This bar carries one pole through a length of overhead busway and feeds tap-off boxes from below. Sizes in mm, up from its underside and inward from either tip.

- 250 A at no more than 95 °C and 23 W. 10 kA for 1 s leaves it below 220 °C; the 17 kA peak presses it on its liner with 2.9 kN/m.
- Tips 1,190 apart. Joint packs clamp 6.5 x 26 within the outer 52.5.
- Sprung blades enter through the liner's 4.6 throat and press outward on faces 3.5 apart, up to 470 from mid-length.
- The liner's round-topped bore is 7.1 wide and 26.5 high, with ledges below.
- An aluminium filler, 92 x 22 x 3.5, starts at each tip. Flush 3 mm rivets hold it at 76 and 85, 11 up.
- A 4 mm rivet pin through bar and filler, at 63.5, 14.5 up, holds a steel saddle, 12 long, astride the bar. It takes 2.4 kN of thrust, which the saddle's inner shoulder passes to a retainer on the end of the housing.
- 80,000 a year.

The packs want a bar 6.5 wide, while the blades want two faces 3.5 apart inside it. That leaves two 1.5 walls. A fold along the top joins them and holds them against a sprung blade and the push of a fault.

ETP copper strip is rolled to this U and cut off at 1,190. Along the chamfered feet it has 78.6 mm², so 250 A makes 3.2 A/mm². Hot, the bar has 0.0223 x 1.19 / 78.6 = 0.34 mΩ and loses 21 W of the 23 allowed.

The chamfers open the slot to 5.3 at the feet. With 0.3 of side play, a blade from the 4.6 throat needs 5.2 to miss the copper edge. They stop short of the fillers, where no blade enters.

The filler's rivet holes are countersunk in both legs, so that the liner slides over the heads. The pin bears on legs and filler at 2,400 / (4 x 6.5) = 92 MPa.

The part in build123d (millimetres):

```python
"""Conductor. Y runs along it from mid-length, and Z up from the underside of the busway; the bar's own underside is at Z = 13."""

from math import radians, tan
from build123d import *

LENGTH = 1190
HOUSING_LENGTH = 1025
END_Y = HOUSING_LENGTH / 2
TIP_Y = LENGTH / 2
ENDS = (-1, 1)  # near, far
BAR_WIDTH = 6.5
BAR_HEIGHT = 26
BAR_WALL = 1.5
BAR_Z = 13
BAR_SLOT = BAR_WIDTH - 2 * BAR_WALL
CROWN_Z = BAR_Z + BAR_HEIGHT - BAR_WIDTH / 2  # centre of the fold
ENTRY_WIDTH = 5.3  # of the slot at the feet of the legs, which are chamfered for a tap-off blade
ENTRY_ANGLE = 60  # degrees, between the two chamfers
ENTRY_DEPTH = ENTRY_WIDTH / 2 / tan(radians(ENTRY_ANGLE / 2))  # to where they would meet
ENTRY_Y = END_Y - 14  # the chamfers run out short of the fillers
FILLER_HEIGHT = 22
FILLER_Z = BAR_Z + FILLER_HEIGHT / 2
RIVET_HOLE = 3.1
RIVET_HEAD = 5.2
RIVETS_FROM_TIP = (76, 85)  # inside the liner
RIVET_YS = [end * (TIP_Y - inset) for end in ENDS for inset in RIVETS_FROM_TIP]
RETAINER_LENGTH = 12.5
SADDLE_LENGTH = 12
END_PLAY = 0.5  # between a saddle and its retainer
SADDLE_Y = END_Y + RETAINER_LENGTH + END_PLAY + SADDLE_LENGTH / 2
PIN_HOLE = 4.1
PIN_Z = 27.5  # level with the middle of the saddle's shoulder


def arch(width, foot_z, crown_z=CROWN_Z):
    """A round-topped outline about crown_z, down to foot_z."""
    with BuildSketch() as outline:
        with BuildLine():
            Polyline((-width / 2, crown_z), (-width / 2, foot_z), (width / 2, foot_z), (width / 2, crown_z))
            ThreePointArc((width / 2, crown_z), (0, crown_z + width / 2), (-width / 2, crown_z))
        make_face()
    return outline.sketch


def outline_of(*corners):
    """A face through the corners, in either order round it."""
    turn = sum(a[0] * b[1] - b[0] * a[1] for a, b in zip(corners, corners[1:] + corners[:1]))
    with BuildSketch() as outline:
        Polygon(*(corners if turn > 0 else corners[::-1]), align=None)
    return outline.sketch


def both_sides(*corners):
    """A face on the right and its mirror image on the left."""
    with BuildSketch() as pair:
        add(outline_of(*corners))
        add(outline_of(*[(-x, z) for x, z in corners]))
    return pair.sketch


def conductor_section():
    """A U that opens downward. The sprung blade of a tap-off box presses on both legs from inside, and takes up the tolerance of the slot."""
    with BuildSketch() as section:
        add(arch(BAR_WIDTH, BAR_Z))
        add(arch(BAR_SLOT, BAR_Z), mode=Mode.SUBTRACT)
    return section.sketch


def blade_entry():
    """The room that the two chamfers leave between the feet of the legs"""
    with BuildPart() as entry:
        with BuildSketch(Plane.XZ):
            add(both_sides((0, BAR_Z), (ENTRY_WIDTH / 2, BAR_Z), (0, BAR_Z + ENTRY_DEPTH)))
        extrude(amount=ENTRY_Y, both=True)
        with Locations(*[(0, end * ENTRY_Y, BAR_Z) for end in ENDS]):
            Cone(ENTRY_WIDTH / 2, 0, ENTRY_DEPTH, align=(Align.CENTER, Align.CENTER, Align.MIN))
    return entry.part


section, entry = conductor_section(), blade_entry()
with BuildPart() as conductor:
    with BuildSketch(Plane.XZ.offset(-TIP_Y)):
        add(section)
    extrude(amount=LENGTH)
    add(entry, mode=Mode.SUBTRACT)
    # Holes for the saddles' rivets
    with Locations(*[Plane((0, end * SADDLE_Y, PIN_Z), z_dir=(1, 0, 0)) for end in ENDS]):
        Cylinder(PIN_HOLE / 2, BAR_WIDTH, mode=Mode.SUBTRACT)
    # Holes for the fillers' rivets, countersunk in both legs
    for side in (-1, 1):
        with Locations(*[Plane((side * BAR_WIDTH / 2, y, FILLER_Z), z_dir=(side, 0, 0)) for y in RIVET_YS]):
            CounterSinkHole(RIVET_HOLE / 2, RIVET_HEAD / 2, BAR_WIDTH / 2, 90)

result = conductor.part
```
